A spray nozzle shuts off with a sprung rubber diaphragm, and this part closes the valve and holds its spring. The datum is the end face of the nozzle body, which has an M24 x 1.5 outside thread from 3.5 to 14 mm below that face and an 18 mm pressure chamber. The diaphragm is 20.2 mm across and 1 mm thick, and seals when squeezed to 0.8 mm. Behind it sits a plunger with a 17 mm head, whose back lies 3.4 mm above the datum when shut and may lift 0.6 mm. A spring 7 mm across stands on the plunger, 11 mm long when fitted. Pressure reaches 3.5 bar, and the space behind the diaphragm must breathe. It is undone by hand for cleaning, in crop chemicals. The yearly need is 1,200.

Pressure on the chamber gives 0.35 x 254 = 89 N, which a plastic thread can hold. I choose glass-filled nylon for stiffness and mould it, since 1,200 a year repay a small tool. The thread is cut afterwards, so the mould needs no unscrewing core.

The cap screws down until its shoulder meets the body's end face. A ledge 0.8 mm above that shoulder then sets the diaphragm's squeeze, however hard the user turns. A second step, 4.0 mm above the face, stops the plunger after 0.6 mm. Above it, a narrow bore guides the spring up to a roof at 14.4 mm.

The skirt has 3 mm of wall outside the thread and ten ribs for the fingers. A 2 mm hole through the roof vents the dry side.

CAD program (CadQuery, mm):

```python
"""Valve cap. Its z = 0 is the ledge over the diaphragm, 0.8 mm above the nozzle body's end face."""

import math
import cadquery as cq

VALVE_THREAD = (24, 1.5, 12)
DIAPHRAGM = (20.2, 1)
PINCH = 0.1
VALVE_CAP_D, VALVE_NOSE_D, VALVE_CAP_L, PLUNGER_T, VALVE_LIFT, VALVE_VENT_D = 30, 15, 17, 2.5, 0.6, 2
VALVE_SPRING = dict(wire=0.6, outer=7, active_coils=5, free_length=16, fitted_length=11)  # 4.3 N: opens at 0.45 bar and shuts at 0.3


def tan(degrees):
    return math.tan(math.radians(degrees))


def revolved(profile):
    """A solid of revolution about z from its half section, as (radius, z)."""
    return cq.Workplane("XZ").polyline(profile).close().revolve(360, (0, 0, 0), (0, 1, 0))


def ribbed(profile, count, radius, low, high, rib):
    """A turned shape with half-round grip ribs, which taper toward the top."""
    cone = cq.Solid.makeCone(rib, rib - (high - low) * tan(1.5), high - low)
    ribs = (
        cq.Workplane("XY", origin=(0, 0, low))
        .polarArray(radius, 0, 360, count)
        .eachpoint(lambda loc: cone.moved(loc))
    )
    return revolved(profile).union(ribs)


VALVE_CAP_SEAT = 2 * PINCH - DIAPHRAGM[1]  # each cap is screwed down on the body, which sets its rubber's squeeze
VALVE_CAP_RIM = VALVE_CAP_SEAT - VALVE_THREAD[2]
PLUNGER_Z = PINCH
PLUNGER_D = 17
VALVE_STEP = PLUNGER_Z + PLUNGER_T + VALVE_LIFT
VALVE_ROOF = PLUNGER_Z + PLUNGER_T + VALVE_SPRING["fitted_length"]
VALVE_CAP_ROOM = [(VALVE_THREAD[0] / 2, VALVE_CAP_RIM), (VALVE_THREAD[0] / 2, VALVE_CAP_SEAT), (DIAPHRAGM[0] / 2 + 0.1, VALVE_CAP_SEAT), (DIAPHRAGM[0] / 2 + 0.1, 0),
                  (PLUNGER_D / 2 + 0.2, 0), (PLUNGER_D / 2 + 0.15, VALVE_STEP), (4.5, VALVE_STEP), (4.2, VALVE_ROOF), (0, VALVE_ROOF)]


def valve_cap_blank():
    outside = [(0, VALVE_CAP_L - 0.7), (VALVE_NOSE_D / 2 - 1.2, VALVE_CAP_L - 0.7), (VALVE_NOSE_D / 2 - 0.3, VALVE_CAP_L - 1.7), (VALVE_NOSE_D / 2, 6.2),
               (11.5, 6.2), (VALVE_CAP_D / 2 - 0.3, 2.5), (VALVE_CAP_D / 2, VALVE_CAP_RIM)]
    return ribbed(VALVE_CAP_ROOM + outside, 10, VALVE_CAP_D / 2 - 0.4, VALVE_CAP_RIM, 2, 1.6)


vent = cq.Workplane("XY").circle(VALVE_VENT_D / 2).extrude(VALVE_CAP_L)
cap = valve_cap_blank().cut(vent)  # vents the room behind the diaphragm

result = cap
```
